A drone's battery lies on a flat 2 mm tray, 400 mm long, that sags and shakes the camera below it. Two stiffeners under the tray should cure that, one along each long side. From the tray's middle, the hanger screws are M5 at x = ±190 and M4 at ±166, all 72 mm from the centreline; the tray's edge is at 85. The pack presses on each stiffener with 72 N at x = ±62 in a 4.3 g pull-up. A 25 × 2 mm strap crosses against the tray's underside at x = 0. The camera's plate reaches 50 mm from the centreline, and its yoke turns 38 mm below the tray. Make 400 a year.

An angle bent from 1.5 mm 5052 does it: laser-cut flat, then one bend. Its 22 mm flange lies under the tray, and the web hangs 60 mm from the centreline, 10 mm clear of the camera's plate.

The web is 23 mm deep over the middle 120 mm, where the moment is greatest, and tapers to 10 mm at the ends. The yoke still has 15 mm. At x = 0 a notch 30 mm wide and 4 mm deep lets the strap through, and it cuts the flange. The 19 mm of web left there must carry 72 N × 128 mm = 9.2 N m alone. That is 102 MPa, about half of the yield.

The flange has clearance holes for the hanger screws, so they clamp rib and tray together, and six 4.1 mm holes for blind rivets. The inner pair sits at ±24 mm, close to the notch, and ties the cut ends down.

The part in CadQuery (millimetres):

```python
"""Tray rib. The web lies flat, and the flange stands up along z."""

import cadquery as cq

SIDES = (-1, 1)
CLEAR = {3: 3.4, 4: 4.5, 5: 5.5, 6: 6.6}  # clearance holes, ISO 273 medium
PLATE_CORNER = 4
HANGER_Y = 72
TRAY_POST_X = 190
TRAY_STAY_X = 166
TRAY_RIB, TRAY_RIB_Y, TRAY_RIB_WEB = (396, 22, 1.5), 60, (10, 23, 120)  # length, flange, sheet; the web's depth at the ends and in the belly, and the belly's length
TRAY_RIB_NOTCH, RIVETS_X, RIVET_HOLE = (30, 4), (24, 90, 130), 4.1  # the strap passes through the notch


def bent_angle(foot, high, t, length):
    """A sheet bent square at a radius of its thickness, with the heel along the x axis."""
    return (
        cq.Workplane("YZ")
        .workplane(offset=-length / 2)
        .polyline([(0, 0), (foot, 0), (foot, t), (t, t), (t, high), (0, high)])
        .close()
        .extrude(length)
        .edges("|X")
        .edges(cq.selectors.NearestToPointSelector((0, 0, 0)))
        .fillet(2 * t)
        .edges("|X")
        .edges(cq.selectors.NearestToPointSelector((0, t, t)))
        .fillet(t)
    )


TRAY_RIB_HOLES = [(d, [(s * x, HANGER_Y - TRAY_RIB_Y) for x in along for s in SIDES]) for d, along in ((CLEAR[5], [TRAY_POST_X]), (CLEAR[4], [TRAY_STAY_X]), (RIVET_HOLE, RIVETS_X))]


def tray_rib_outline(high):
    """The web from the side, with y running down from the tray, and the strap's notch."""
    half, (end, deep, belly), (notch, sunk) = TRAY_RIB[0] / 2, TRAY_RIB_WEB, TRAY_RIB_NOTCH
    strap = (
        cq.Workplane("XY")
        .box(notch, 2 * sunk, high, centered=(True, True, False))
        .edges("|Z")
        .fillet(1)
    )
    return (
        cq.Workplane("XY")
        .polyline([(half, 0), (half, end), (belly / 2, deep), (-belly / 2, deep), (-half, end), (-half, 0)])
        .close()
        .extrude(high)
        .edges("|Z and (not <Y)")
        .fillet(PLATE_CORNER)
        .cut(strap)
    )


length, flange, t = TRAY_RIB
rib = bent_angle(TRAY_RIB_WEB[1], flange, t, length).intersect(tray_rib_outline(flange))
for d, spots in TRAY_RIB_HOLES:
    rib = rib.cut(cq.Workplane("XZ").pushPoints(spots).circle(d / 2).extrude(-t))

result = rib
```
